Each end of a probe positioner's moving saddle needs a closure that keeps the roller cages in and dirt out while the saddle travels 25.4 mm along fixed guide bars. Taken from the slide's centreline and the top of the foot below, the saddle's flat end face reaches 50 mm to each side and from 0.6 to 18.7 mm up, with M3 threads 30.4 mm to each side at 8.2 mm; the fixed bars pass through it out to 18.8 mm, and screw heads on their covers reach 10.7 mm up. The cages, 0.75 mm thick, stand upright with their middles 19.3 mm out; the only load is a cage's light push, the surface is wiped with isopropanol, and 600 a year are required.

The opening is the part that matters: it has to clear the fixed bars and still catch the cages. It reaches 19.2 mm to each side, 0.4 mm clear of the bars. A cage reaches 19.67 mm, so the plate covers more than half of its thickness. With 0.9 mm of clearance it would miss the cage, and the end roller would strike instead. The opening reaches 11 mm above the foot and passes the cover screws' heads by 0.3 mm. The 3.4 mm screw holes let the plate shift by 0.2 mm, half the clearance, so it cannot be fitted touching a bar. A cage pushes only lightly, so 0.76 mm DC01 sheet is enough; it is laser-cut flat, which needs no die, and blackened. The outline, 100 x 18.1 mm, follows the saddle's flat end face and stays 0.6 mm above the foot.

CAD program (CadQuery, mm):

```python
"""Saddle plate."""

import cadquery as cq

BASE_W = 100
GAP = 0.6  # between a bed and its carriage; the inner ways stand on a pad of this height
SADDLE_H, SADDLE_CHAMFER = 20.2, 1.5  # a carriage's height counts from its bed
PLATE_T, PLATE_CLEAR = 0.76, 0.4
SADDLE_PLATE_SCREW = (30.4, 8.2)
SCREWS = {2: (0.4, 2.4, 4.2, 3.8, 1.5), 2.5: (0.45, 2.9, 5, 4.5, 2), 3: (0.5, 3.4, 6, 5.5, 2.5), 4: (0.7, 4.5, 7.5, 7, 3)}
SIDES = (-1, 1)

WAY_FACE = 18.8  # the grooved face of the inner ways
CEILING = 11


def pair(across, up):
    return [(side * across, up) for side in SIDES]


width = BASE_W
top = SADDLE_H - SADDLE_CHAMFER

plate = (
    cq.Workplane("XY")
    .box(width, top - GAP, PLATE_T, centered=(True, False, False))
    .translate((0, GAP, 0))
)
opening = cq.Workplane("XY").rect(2 * (WAY_FACE + PLATE_CLEAR), 2 * CEILING).extrude(PLATE_T)
screw_holes = (
    cq.Workplane("XY")
    .pushPoints(pair(*SADDLE_PLATE_SCREW))
    .circle(SCREWS[3][1] / 2)
    .extrude(PLATE_T)
)

result = plate.cut(opening).cut(screw_holes)
```
